Needed: 20,000 a year of the short outer shaft of a steered, driven truck axle. It takes torque from a cross joint and turns the locking hub. Positions are from the joint centre.

- Cups: two of 34.93 mm, pressed in on one axis across the shaft and ending 63 mm out; clip faces 95.25 mm apart.
- Hub seal: 68 mm diameter, 85 to 93 mm.
- Hub thrust faces: 95 mm and 192 mm. The outer one bears on a removable ring, 1.5 mm thick with a 35.9 mm bore.
- Needle bearing: 38.1 mm shaft, 105 to 175 mm.
- Locking hub: ANSI B92.1 spline, 35 teeth, 24/48 pitch, 30°, 38.1 mm outside, 195 to 215 mm.

The hub slides off over the outer end. Torque reaches 5,200 N m at 40° of steering, and the opposite yoke's ears, 25 mm in radius and 64 mm out, must clear at that angle. The yoke turns in a 155 mm space. We can't roll splines.

At 5,200 N m the spline roots see 16 × 5,200,000 / (π × 35.6³) = 590 MPa of shear. That is more than toughened 42CrMo4 bears by itself, so journal and spline get an induction-hardened skin while the yoke stays tough.

Yoke and shank are one forging, parted through both ears. Each ear has a round boss and a bore ground to 34.89 mm, 0.04 mm tight on its cup. Scoops in the throat clear the other yoke.

The shank is turned and ground. A 68 mm step carries the seal and ends in the shoulder at 95 mm, where a 5 mm radius eases the change to the 38.1 mm journal. The hobbed spline is no larger than the journal, so the hub passes over it.

The ring's groove is 1.6 mm wide at 193 mm. Its 36 mm floor lies above the 35.6 mm roots, so it cuts the teeth and leaves the core whole.

The model, in FreeCAD:

```python
"""Stub shaft."""

import FreeCAD as App
import Part
from FreeCAD import Vector
from math import acos, cos, degrees, pi, radians, sin, tan

LOCK_UP = 95.25  # 3.75 in between the ears, as for the 1550 joint
EAR_R, EAR_IN, EAR_OUT = 25, LOCK_UP / 2, 64
BORE_D, BORE_MOUTH_D = 34.89, 37.5  # ground in line, 0.04 tight on the cups
FORGED_IN, FORGED_OUT, DRAFT, FORGE_R = 43.5, 67.5, 6, 3.5
CREST_X, CREST_R, BACK_X, BACK_Z = 58, 40, 76, 27
FLASH_X, FLASH_L, FLASH_W, FLASH_PROUD = 10, 61, 7, 0.7
FLAT_X, FLAT_R = 25, 5  # where the inner faces of the ears run out
SCOOP_TILT = 50  # the edges of the scoops are left unblended
SCOOP = [(20, 0), (20, 16.5), (47, 28.5, 20), (110, 28.5), (110, 0)]  # room for the other yoke's ear
TEETH, MODULE, PRESSURE_ANGLE = 35, 25.4 / 24, 30
SPLINE_D, ROOT_D, TOOTH_T = 38.1, 35.6, 1.62  # the tooth is measured on the pitch circle
NECK_D, RAMP_L, RUN_OUT_R, CHAMFER = 36.8, 4, 21, 2  # teeth and gaps fade into the neck
CENTRE_D, CENTRE_DRILL_D, CENTRE_L, CENTRE_ANGLE = 8, 4, 8, 60  # centre holes
STUB_L, STUB_SPLINE_L = 218, 28
STUB_SLOPE, STUB_BACK = 4, [(46, 63, 35), (BACK_X, 32, 8)]
EYE_R, EYE_FOOT, EYE_FLARE = 24, 56, 5  # the round boss on each ear
STUB_THROAT = (25.5, 9), (48, 24)
COLLAR_X, COLLAR_END, COLLAR_D = 75, 82, 78
GAP_D, GAP_L, GAP_R, STEP_D, SHOULDER_X, SHOULDER_R = 60, 3, 0.5, 68, 95, 5
JOURNAL_D, JOURNAL_END = 38.1, 181  # for the hub's 1.5 in needle bearing
RING_X, RING_GROOVE_D, RING_GROOVE_W = 193, 36, 1.6

ORIGIN, X_AXIS, Y_AXIS, Z_AXIS = Vector(0, 0, 0), Vector(1, 0, 0), Vector(0, 1, 0), Vector(0, 0, 1)


def spline_blank(end, length):
    start = end - length
    return [(start - RAMP_L, NECK_D / 2), (start, SPLINE_D / 2), (end - CHAMFER, SPLINE_D / 2), (end, SPLINE_D / 2 - CHAMFER)]


COLLAR = [(CREST_X, 0), (CREST_X, 25), (COLLAR_X - 10, 28, 8), (COLLAR_X, COLLAR_D / 2, 2), (COLLAR_END, COLLAR_D / 2), (COLLAR_END, 0)]
STEP = [(COLLAR_END, STEP_D / 2), (SHOULDER_X - CHAMFER, STEP_D / 2), (SHOULDER_X, STEP_D / 2 - CHAMFER)]
STUB_END = [(SHOULDER_X, JOURNAL_D / 2, SHOULDER_R), (JOURNAL_END, JOURNAL_D / 2), (JOURNAL_END + 2, NECK_D / 2),
            *spline_blank(STUB_L, STUB_SPLINE_L)]
EYE = [(EYE_FOOT, 0), (EYE_FOOT, EYE_R), (FORGED_OUT - EYE_FLARE, EYE_R, FORGE_R), (FORGED_OUT, EYE_R - EYE_FLARE), (FORGED_OUT, 0)]


def directions(corners, i):
    """From corner i: towards the corner before, the one after and midway, and half the angle between."""
    corner = Vector(*corners[i][:2])
    before = (Vector(*corners[i - 1][:2]) - corner).normalize()
    after = (Vector(*corners[(i + 1) % len(corners)][:2]) - corner).normalize()
    return before, after, (before + after).normalize(), before.getAngle(after) / 2


def outline(corners):
    """A closed wire through (u, v) corners; a third number rounds that corner."""
    bends = []
    for i, (u, v, *radius) in enumerate(corners):
        corner = Vector(u, v, 0)
        if radius:
            r = radius[0]
            before, after, inward, half = directions(corners, i)
            reach = r / tan(half)
            bends.append((corner + before * reach, corner + inward * (r / sin(half) - r), corner + after * reach))
        else:
            bends.append((corner,))
    edges = []
    for i, bend in enumerate(bends):
        if len(bend) == 3:
            edges.append(Part.Arc(*bend).toShape())
        edges.append(Part.LineSegment(bend[-1], bends[(i + 1) % len(bends)][0]).toShape())
    return Part.Wire(edges)


def inset(corners, distance):
    """The corners of a convex outline, with its sides moved in."""
    moved = []
    for i, (u, v, *radius) in enumerate(corners):
        _, _, inward, half = directions(corners, i)
        shift = inward * (distance / sin(half))
        moved.append((u + shift.x, v + shift.y, *(r - distance for r in radius)))
    return moved


def drafted(corners, height):
    """A prism on a convex outline, with draft on its sides."""
    foot = outline(corners)
    top = outline(inset(corners, height * tan(radians(DRAFT)))).translated(Vector(0, 0, height))
    faces = [Part.Face(foot), Part.Face(top)]
    for low, high in zip(foot.Edges, top.Edges):
        a, b = low.valueAt(low.FirstParameter), low.valueAt(low.LastParameter)
        c, d = high.valueAt(high.LastParameter), high.valueAt(high.FirstParameter)
        if isinstance(low.Curve, Part.Circle):
            angle = degrees(low.LastParameter - low.FirstParameter)
            faces.append(Part.LineSegment(a, d).toShape().revolve(low.Curve.Center, low.Curve.Axis, angle))
        else:
            faces.append(Part.Face(Part.makePolygon([a, b, c, d, a])))
    return Part.makeSolid(Part.makeShell(faces))


def revolved(corners):
    """The solid that (length, radius) corners sweep about the X axis."""
    return Part.Face(outline(corners)).revolve(ORIGIN, X_AXIS, 360)


def middle_normal(face):
    u0, u1, v0, v1 = face.ParameterRange
    return face.normalAt((u0 + u1) / 2, (v0 + v1) / 2)


def forged_yoke(back, slope, throat, hub):
    """A fork as it leaves the dies, on the round hub of its shaft."""
    crest = EAR_R / cos(radians(slope)) + CREST_X * tan(radians(slope))
    edge = [(-2 * EAR_R, back[0][1]), *back]
    plan = [(x, -y, *r) for x, y, *r in edge] + edge[::-1]
    side = FORGED_OUT + 1
    start = Vector(-EAR_R, side, 0)
    nose = [Vector(EAR_R * cos(radians(a)), side, EAR_R * sin(radians(a))) for a in (135 + slope / 2, 90 + slope)]
    top = Part.makePolygon([
        nose[1],
        Vector(CREST_X, side, crest),
        Vector(BACK_X + 5, side, BACK_Z),
        Vector(BACK_X + 5, side, 0),
        start,
    ])
    profile = Part.Face(Part.Wire([Part.Arc(start, *nose).toShape(), *top.Edges])).extrude(Vector(0, -2 * side, 0))
    ridge = min(profile.Edges, key=lambda e: (e.CenterOfMass - Vector(CREST_X, 0, crest)).Length)
    profile = profile.makeFillet(CREST_R, [ridge])

    sections = []
    for z, (x, corner) in zip((0, crest), throat):
        y = FORGED_IN + z * tan(radians(DRAFT))
        section = outline([(x - 120, -y, corner), (x, -y, corner), (x, y, corner), (x - 120, y, corner)])
        sections.append(section.translated(Vector(0, 0, z)))
    yoke = drafted(plan, crest).common(profile).removeSplitter()
    yoke = yoke.cut(Part.makeLoft(sections, True, True)).removeSplitter()

    crown = [f for f in yoke.Faces if middle_normal(f).z > 0.9 or f.CenterOfMass.x < -10]
    edges = [e for f in crown for e in f.Edges]
    rim = [e for e in edges if e.CenterOfMass.z > 1 and sum(e.isSame(other) for other in edges) == 1]
    yoke = yoke.makeFillet(FORGE_R, rim)

    # the trimmed flash
    flash_end, flash_side = FLASH_X + FLASH_L, 1.5 * FORGED_OUT
    window = drafted(
        [(FLASH_X, -flash_side), (flash_end, -flash_side), (flash_end, flash_side), (FLASH_X, flash_side)],
        FLASH_W / 2,
    )
    core = Part.Face(outline(inset(plan, 2))).extrude(Vector(0, 0, FLASH_W / 2))
    flash = drafted(inset(plan, -FLASH_PROUD), FLASH_W / 2).common(window).cut(core)

    yoke = yoke.fuse(flash).removeSplitter()
    yoke = yoke.fuse(yoke.mirror(ORIGIN, Z_AXIS)).removeSplitter()
    yoke = yoke.fuse(revolved(hub)).removeSplitter()
    for side in (1, -1):
        yoke = yoke.cut(revolved(SCOOP).rotated(ORIGIN, Y_AXIS, side * SCOOP_TILT))
    return yoke.removeSplitter()


def stub_yoke():
    yoke = forged_yoke(STUB_BACK, STUB_SLOPE, STUB_THROAT, COLLAR)
    for side in (1, -1):
        yoke = yoke.fuse(revolved(EYE).rotated(ORIGIN, Z_AXIS, side * 90)).removeSplitter()
    return yoke


def ear_cuts():
    """What is machined off a yoke: both faces of each ear, and the bores in line."""
    mouth = EAR_OUT - (BORE_MOUTH_D - BORE_D) / 2
    bore = revolved([(0, 0), (0, BORE_D / 2), (mouth, BORE_D / 2), (EAR_OUT + 1, BORE_MOUTH_D / 2 + 1), (EAR_OUT + 1, 0)])
    flats = outline([
        (FLAT_X - 120, -EAR_IN), (FLAT_X, -EAR_IN, FLAT_R), (FLAT_X, EAR_IN, FLAT_R), (FLAT_X - 120, EAR_IN),
    ])
    cuts = Part.Face(flats).extrude(Vector(0, 0, 80)).translated(Vector(0, 0, -40))
    for side in (1, -1):
        cuts = cuts.fuse(bore.rotated(ORIGIN, Z_AXIS, side * 90))
        cuts = cuts.fuse(Part.makeBox(120, 10, 80, Vector(-60, side * (EAR_OUT + 5) - 5, -40)))
    return cuts.removeSplitter()


def flank(r):
    """Where a gap's involute flank crosses the radius r: along the middle of the gap, and across it."""
    pressure, pitch_d = radians(PRESSURE_ANGLE), MODULE * TEETH
    local = acos(pitch_d / 2 * cos(pressure) / r)
    half = pi / TEETH - TOOTH_T / pitch_d - tan(pressure) + pressure + tan(local) - local
    return r * cos(half), r * sin(half)


def spline_gaps(end, length):
    """The gaps between the teeth, and their run-outs."""
    start = end - length
    points = [flank(d / 2) for d in (ROOT_D, MODULE * TEETH, SPLINE_D + 1)]
    right = [Vector(start, y, z) for y, z in points]
    left = [Vector(start, y, -z) for y, z in points]
    section = Part.Face(Part.Wire([
        Part.Arc(*right).toShape(),
        Part.LineSegment(right[2], left[2]).toShape(),
        Part.Arc(*left[::-1]).toShape(),
        Part.LineSegment(left[0], right[0]).toShape(),
    ]))
    run_out = section.revolve(Vector(start, ROOT_D / 2 + RUN_OUT_R, 0), Vector(0, 0, -1), 25)
    gap = section.extrude(Vector(length + 1, 0, 0)).fuse(run_out).removeSplitter()
    return [gap.rotated(ORIGIN, X_AXIS, 360 / TEETH * k) for k in range(TEETH)]


# the groove behind the collar, and the ring's
collar_groove = revolved([
    (COLLAR_END, GAP_D / 2, GAP_R), (COLLAR_END + GAP_L, GAP_D / 2, GAP_R),
    (COLLAR_END + GAP_L, GAP_D / 2 + 12), (COLLAR_END, GAP_D / 2 + 12),
])
ring_groove = revolved([
    (RING_X - RING_GROOVE_W / 2, RING_GROOVE_D / 2), (RING_X + RING_GROOVE_W / 2, RING_GROOVE_D / 2),
    (RING_X + RING_GROOVE_W / 2, RING_GROOVE_D / 2 + 10), (RING_X - RING_GROOVE_W / 2, RING_GROOVE_D / 2 + 10),
])

stub_face = Vector(STUB_L, 0, 0)
countersink_l = CENTRE_D / 2 / tan(radians(CENTRE_ANGLE / 2))
centre_hole = Part.makeCylinder(CENTRE_DRILL_D / 2, CENTRE_L, stub_face, -X_AXIS).fuse(
    Part.makeCone(CENTRE_D / 2, 0, countersink_l, stub_face, -X_AXIS)
)

shaft = stub_yoke().cut(ear_cuts()).removeSplitter()
shaft = shaft.fuse(revolved([(COLLAR_END, 0), *STEP, *STUB_END, (STUB_L, 0)])).removeSplitter()
shaft = shaft.cut(collar_groove).cut(ring_groove)
shaft = shaft.cut(spline_gaps(STUB_L, STUB_SPLINE_L))
shaft = shaft.cut(centre_hole).removeSplitter()

result = shaft
Part.show(result)
```
